An energy chain glides in a sheet-steel trough on a concrete floor, and drags the trough with it each time the gantry starts.

- Hold the trough to the floor at four places on each 2,950 mm length.
- The trough's walls are 3 mm steel, upright and 95 high. The floor is level with the trough's underside.
- The drag is estimated at 300 N per length, in either direction.
- Each place takes one M10 floor anchor, with a washer 20 across and a nut that is tightened from above with a socket.
- Nothing may stand inside the trough.
- 800 a year.

With 800 a year and under 100 N on each, the quickest piece wins. It is a 40 mm length sawn from 40 × 15 flat bar in S235, with one 11 mm hole drilled in a jig. It is welded to the outside of the trough wall, so the inside stays smooth for the chain.

The hole is in the middle, 20 from the wall. A 20 mm washer then clears the wall by 10, which leaves room for the socket. Being square, the cleat cannot be put on the wrong way round.

The full 40 mm edge meets the wall, so the weld spreads the drag along the thin sheet. A 15 mm block stays flat under the anchor's clamping force without a rib.

The model, in OpenSCAD:

```openscad
// Trough cleat. Takes a floor anchor, against the chain's pull.

$fn = 96;

eps = 0.01;

CLEAT = 40;
thickness = 15;
anchor_clearance = 11;  // M10

difference() {
    translate([-CLEAT / 2, -CLEAT / 2, 0])
        cube([CLEAT, CLEAT, thickness]);
    translate([0, 0, -eps])
        cylinder(d = anchor_clearance, h = thickness + 2 * eps);
}
```
